Rain and dust must stay out of the open rim of a hoist motor's disc brake, yet a fitter has to reach the gap there with a feeler gauge. A removable cover closes the rim all round. z runs from the motor shield's brake face towards the fan.
- Shield: a seat 154 mm across from z -5 to 0, ending at a shoulder
- Magnet body: a cylinder 154 mm across from z 21.4 on; a cable bush stands out of it from z 27.9
- Between them an armature, 154 mm across, moves 0.4 mm along the axis and must not be touched
- Wear adjustment brings the magnet body up to 3 mm closer to the shield
- Cooling air passes outside; stay within 170 mm across
- Put on and moved aside by hand, without tools
- IP55, -10 to 40 °C, warm from the brake
- 2,000 a year

A stretchy ring seals both edges and still comes off by hand, so the band is moulded in NBR.

At each end a lip 3 mm wide measures 148 mm across, 6 mm less than its seat. Lips of 153.6 mm, 0.4 mm less than the seat, would be too slack: 40 °C warmer, the rubber outgrows the metal by 153.6 x 0.00017 x 40 = 1.0 mm, so they would stand 0.6 mm loose and let water in. Lips of 148 mm grip by a stretch of 6 / 148 = 4 %, and 5 of those 6 mm remain when warm. Between the lips the inside opens to 157 mm. With the lips stretched over their seats, that keeps the rubber off the armature. The armature's edge comes within 0.6 mm of the lip's end, where the inside slopes up by 4.5 mm over a length of 1.5 mm, so the rubber clears it by about 0.6 x 4.5 / 1.5 = 1.8 mm there, and by at least 1.5 mm elsewhere.

The length is 30 mm: 5 mm of seat on the shield, the 21.4 mm gap, and 3.6 mm on the magnet body. It ends 2.9 mm short of the cable bush, which just touches it when the magnet body is moved 3 mm closer.

The middle wall is 2 mm thick, thin enough to roll back, and the outside is 161 mm across. As the lips stretch, it swells to about 167 mm over the seats, still within 170 mm. Both ends are alike, so the band can't be fitted the wrong way round. To leave the mould's core, the lips stretch by 4.5 / 74 = 6 %, which NBR bears easily.

CAD program (build123d, mm):

```python
"""Brake band. Its lips are drawn over the shield's seat and the magnet body, and its middle clears the armature; z = 0 is the magnet's end."""

from build123d import *

BRAKE_FACE = -296
PLATE = 2
CARRIER = 4
LINING = 3
ARMATURE = 9
BRAKE_GAP = 0.4
BRAKE = 154
DISC_FACE = BRAKE_FACE - PLATE
DISC_THICK = CARRIER + 2 * LINING
ARMATURE_BACK = DISC_FACE - DISC_THICK - ARMATURE
MAGNET_FACE = ARMATURE_BACK - BRAKE_GAP
BAND_SEAT, BAND_LIP, BAND_GRIP, BAND_ROOM, BAND_WALL = 5, 3, 3, 1.5, 2  # the rubber band that closes the brake's rim, as moulded; the grip is in radius, and outlasts the rubber's growth when warm
BAND_END = MAGNET_FACE - BAND_LIP - 0.6


def turned(*points):
    """The solid of revolution of an outline of (radius, z), or (radius, z, fillet)."""
    with BuildPart() as part:
        with BuildSketch(Plane.XZ) as outline:
            Polygon(*[p[:2] for p in points], align=None)
            for r, z, blend in [p for p in points if len(p) > 2]:
                fillet(outline.vertices().sort_by_distance((r, z))[0], blend)
        revolve(axis=Axis.Z)
    return part.part


lip, room, length = BRAKE / 2 - BAND_GRIP, BRAKE / 2 + BAND_ROOM, BRAKE_FACE + BAND_SEAT - BAND_END
half = [(room + BAND_WALL, 0), (lip, 0), (lip, BAND_LIP), (room, BAND_LIP + BAND_ROOM)]

result = turned(*half, *[(r, length - z) for r, z in reversed(half)])
```
